A windshield wiper with two parallel arms is mounted behind the plastic nose of a small shuttle. The nose is only 3.3 mm thick and can't carry it, so a part behind it must.

Datum: the cart's middle, on the line through both wiper pivots.

- Motor: 1.6 kg, round seat of 76 mm diameter, with a threaded M16 neck, 5 mm to the left of the middle.
- Second pivot: an M8 stud, 65 mm to the right.
- Support: two upright steel brackets, 5 mm thick, centred 90 mm each side. Each offers a straight edge 84 mm long, centred on the line.
- The motor's peak torque is 28 N m.
- Spray and road salt.
- 100 a year.

The torque acts in the plane of the part and reaches the brackets as 28 N m / 0.18 m = 156 N each. A flat plate is stiff in that direction, so 3 mm of S235 is enough, laser-cut and welded to the brackets.

It is 200 mm long, which puts each end 7.5 mm past the bracket's outer face and leaves a corner for the weld. The height of 76 mm backs the motor's seat fully and leaves 4 mm of bracket edge free at top and bottom. It has a hole for each pivot: 17 mm for the M16 neck and 9 mm for the stud, 70 mm apart. Nuts then clamp nose and plate together. The friction of that clamp can't be left to keep the motor from turning: with a coefficient of 0.15 and a mean radius of 26 mm, 28 N m needs 7.2 kN, which is 26 MPa on the plastic under the M16 nut, and the plastic creeps until the motor slips. So the plate has two more holes of 4.5 mm, 30 mm to each side of the neck and countersunk to 9 mm on the nose's side, for M4 x 8 screws into the motor's seat. Each screw takes 28 N m / 0.06 m = 467 N, and the plastic carries no torque. The screws reach 5 mm into the motor, so its supplier is asked for two M4 holes to match, with 6 mm of full thread. Their heads lie flush under the nose, which goes on after them and comes off first when the motor is changed. The corners have a radius of 5 mm, and paint keeps off the salt.

The model, in CadQuery:

```python
"""Wiper plate."""

import cadquery as cq

CLEAR = {4: 4.5, 5: 5.5, 6: 6.6, 8: 9, 10: 10.5, 12: 13}
WIPER_PIVOT = (5, -92)
WIPER_BASE = 70
WIPER_PLATE = (200, 76, 3)
MOTOR_SCREWS = [(WIPER_PIVOT[0] + s * 30, 0) for s in (1, -1)]  # M4, into the motor's seat: they take its torque
SUNK_HEAD = 2.24  # ISO 10642, in diameters

wiper_plate = (
    cq.Workplane("XY")
    .box(*WIPER_PLATE, centered=(True, True, False))
    .edges("|Z")
    .fillet(5)
    .faces(">Z")
    .workplane(origin=(0, 0, WIPER_PLATE[2]))
    .pushPoints([(WIPER_PIVOT[0], 0)])
    .hole(17)
    .pushPoints([(WIPER_PIVOT[0] - WIPER_BASE, 0)])
    .hole(CLEAR[8])
    .pushPoints(MOTOR_SCREWS)
    .cskHole(CLEAR[4], SUNK_HEAD * 4, 90)  # on the nose's side
)

result = wiper_plate
```
